The web joins an outer rotor's magnet ring to its shaft: 2.44 N m at peak, up to 4,800 rpm, 1,500 a year. Along the axis, z runs rearward.

- Steel ring: bore 84.4, outside 86.8, rear end z 21.
- 42 magnets in it, 5 mm wide, 1.3 thick, z 9.1–19.1. They need even spacing and an end stop.
- Sun shaft, from the front: its teeth end at z 16.8; knurl 4.88 to z 20; ground shank 4.82 to z 24.
- Bearing 15 x 21 x 4 at z 22.8–26.8; its inner ring is fixed here.
- Encoder magnet 6 x 2.5, rear face z 28.4.

Keep clear of the stator (81 across, winding to z 20.35), the planet cage (bore 12.4, ends z 19.9) and the rear plate (z 23, outside the bearing). The magnets pull hard during fitting, so the rotor must be held by a tool and be removable later.

Low inertia matters in a rotor, so this is 7075, turned from a sawn blank and milled open. The bearing seat, shank bore and encoder pocket are turned in one chucking, because they set how true the rotor runs.

Six spokes, 6 mm wide and 1.3 mm thick, join hub and rim. At peak torque each carries about 10.6 N over 22 mm, which bends it at some 30 MPa.

The spigot slips into the ring with 0.04 mm for adhesive. Its front edge is cut into a comb of 42 slots, each 5.2 mm wide: the fingers space the magnets and the floors stop them at z 19.1.

The bore is 4.80 mm, so the ground shank centres by a light press and the knurl bites. The bearing journal is 14.98 mm, for bonding; a press fit would stretch the thin inner ring as the aluminium warms. Three M3 holes at radius 13 take the fitting tool's screws and the jacking screws from the rear, with the bearing on: the bearing reaches out to radius 10.5 and the screws reach in to 11.5, which leaves 1 mm. At radius 11 they would overlap the bearing by 1 mm. The holes are tapped in a 32 mm disc, which leaves 1.5 mm of metal outside them, and the windows start at radius 16.5. The jacking screws press on the planet cage, so the rotor is first turned until they miss the cage's three vent holes.

CAD program (build123d, mm):

```python
"""Rotor web. The spigot in the rotor ring ends in a comb: each magnet lies between two fingers and stops on the slot's floor."""

import math
from build123d import *

THICKNESS = 38.5
RIM_CHAMFER, LEAD_IN = 0.5, 0.3
BOND_PLAY = 0.04
SEAT_PLAY = 0.02
OUTPUT_BEARING = (40, 51, 5)
ROTOR_BEARING = (15, 21, 4)
JOURNAL_D = ROTOR_BEARING[0] - SEAT_PLAY
NEEDLES = (4, 7, 7)
WASHER_T = 0.3
Z_BEARING = 3
Z_BEARING_END = Z_BEARING + OUTPUT_BEARING[2]
PLANET_W, FLOAT = NEEDLES[2], 0.1
Z_GEARS = Z_BEARING_END + 0.5
Z_TEETH = Z_GEARS + WASHER_T
Z_PLANET = Z_TEETH + FLOAT
Z_RING_END = Z_PLANET + PLANET_W + FLOAT
Z_CAGE_END = 19.9
Z_CAGE = Z_RING_END + WASHER_T
STATOR_D = 81
LAMINATIONS, LAMINATION_T = 49, 0.2            # thin strip: the iron runs at 1.2 kHz at rated speed
STACK = LAMINATIONS * LAMINATION_T
Z_STACK = 9.2
POLES, AIR_GAP, MAGNET_T, MAGNET_L, MAGNET_ARC, ROTOR_D = 42, 0.4, 1.3, 10, 7, 86.8
YOKE_BORE = STATOR_D + 2 * (AIR_GAP + MAGNET_T)
Z_MAGNET = Z_STACK + (STACK - MAGNET_L) / 2
HUB_D, Z_HUB, DISC_D, Z_DISC = 12, Z_CAGE + 0.5, 32, Z_CAGE_END + 0.5
FITTING_R, FITTING_ANGLES = 13, (0, 120, 240)    # 3 x M3 for the fitting arbor and for jacking screws, which pass the bearing by 1 mm
Z_WEB, WEB_T, HUB_SHOULDER_D, SPIGOT_BORE, COMB_SLOT = 21.2, 1.3, 16.8, 82, 5.2
Z_BACK = Z_WEB + WEB_T
Z_REAR_BEARING = Z_BACK + 0.3
Z_SHIM = Z_REAR_BEARING + ROTOR_BEARING[2]
Z_RIM, RIM_EDGE = 21, 0.2
SPOKES, SPOKE_W, WINDOW_FROM, WINDOW_TO = 6, 6, 16.5, 38.5
SHANK_D = 4.8
ENCODER_MAGNET_D = 6
Z_ENCODER_MAGNET = 25.9
HUB_NOSE_D = 10
Z_HUB_END = 28.2
POCKET_CORNER = 3.2


def polar(r, angle):
    return r * math.cos(math.radians(angle)), r * math.sin(math.radians(angle))


def ring_of(r, angles, z=0):
    return [(*polar(r, a), z) for a in angles]


def chamfered(corners):
    """The points of an outline whose corners are (r, z) or (r, z, chamfer)."""
    points = []
    for k, (r, z, *c) in enumerate(corners):
        for other in (corners[k - 1], corners[(k + 1) % len(corners)]) if c else ():
            share = c[0] / math.hypot(other[0] - r, other[1] - z)
            points.append((r + (other[0] - r) * share, z + (other[1] - z) * share))
        if not c:
            points.append((r, z))
    return points


def half_section(corners):
    with BuildSketch(Plane.XZ) as section:
        with BuildLine():
            Polyline(*chamfered(corners), close=True)
        make_face()
    return section.sketch


def sectors(r_from, r_to, count, start, bar):
    """The rooms between count radial bars, with a cutter's corners."""
    with BuildSketch() as rooms:
        Circle(r_to)
        Circle(r_from, mode=Mode.SUBTRACT)
        with PolarLocations(r_to / 2, count, start):
            Rectangle(r_to + 2, bar, mode=Mode.SUBTRACT)
        fillet([v for v in rooms.vertices() if abs(v.Y) > 0.01], POCKET_CORNER)
    return rooms.sketch


MAGNET_POCKET_D = ENCODER_MAGNET_D + 0.05
SPIGOT_D = YOKE_BORE - BOND_PLAY
WEB_BACK = [
    (HUB_NOSE_D / 2, Z_HUB_END, LEAD_IN), (HUB_NOSE_D / 2, Z_SHIM), (JOURNAL_D / 2, Z_SHIM, LEAD_IN), (JOURNAL_D / 2, Z_REAR_BEARING),
    (HUB_SHOULDER_D / 2, Z_REAR_BEARING), (HUB_SHOULDER_D / 2, Z_BACK), (ROTOR_D / 2, Z_BACK, RIM_CHAMFER)]
WEB_SECTION = [
    *WEB_BACK, (ROTOR_D / 2, Z_RIM), (SPIGOT_D / 2, Z_RIM), (SPIGOT_D / 2, Z_HUB, RIM_EDGE), (SPIGOT_BORE / 2, Z_HUB), (SPIGOT_BORE / 2, Z_WEB),
    (DISC_D / 2, Z_WEB), (DISC_D / 2, Z_DISC), (HUB_D / 2, Z_DISC), (HUB_D / 2, Z_HUB, LEAD_IN), (SHANK_D / 2, Z_HUB, LEAD_IN),
    (SHANK_D / 2, Z_ENCODER_MAGNET), (MAGNET_POCKET_D / 2, Z_ENCODER_MAGNET), (MAGNET_POCKET_D / 2, Z_HUB_END, LEAD_IN)]


def web_windows():
    return sectors(WINDOW_FROM, WINDOW_TO, SPOKES, 0, SPOKE_W)


with BuildPart() as web:
    revolve(half_section(WEB_SECTION), Axis.Z)
    extrude(Pos(0, 0, Z_WEB) * web_windows(), WEB_T, dir=(0, 0, 1), mode=Mode.SUBTRACT)
    with BuildSketch(Plane.XY.offset(Z_HUB)):
        with PolarLocations(SPIGOT_BORE / 2, POLES, MAGNET_ARC / 2):
            Rectangle(3 * MAGNET_T, COMB_SLOT)
    extrude(amount=Z_MAGNET + MAGNET_L - Z_HUB, mode=Mode.SUBTRACT)
    with Locations(*ring_of(FITTING_R, FITTING_ANGLES)):
        Hole(3 / 2, THICKNESS)

result = web.part
```
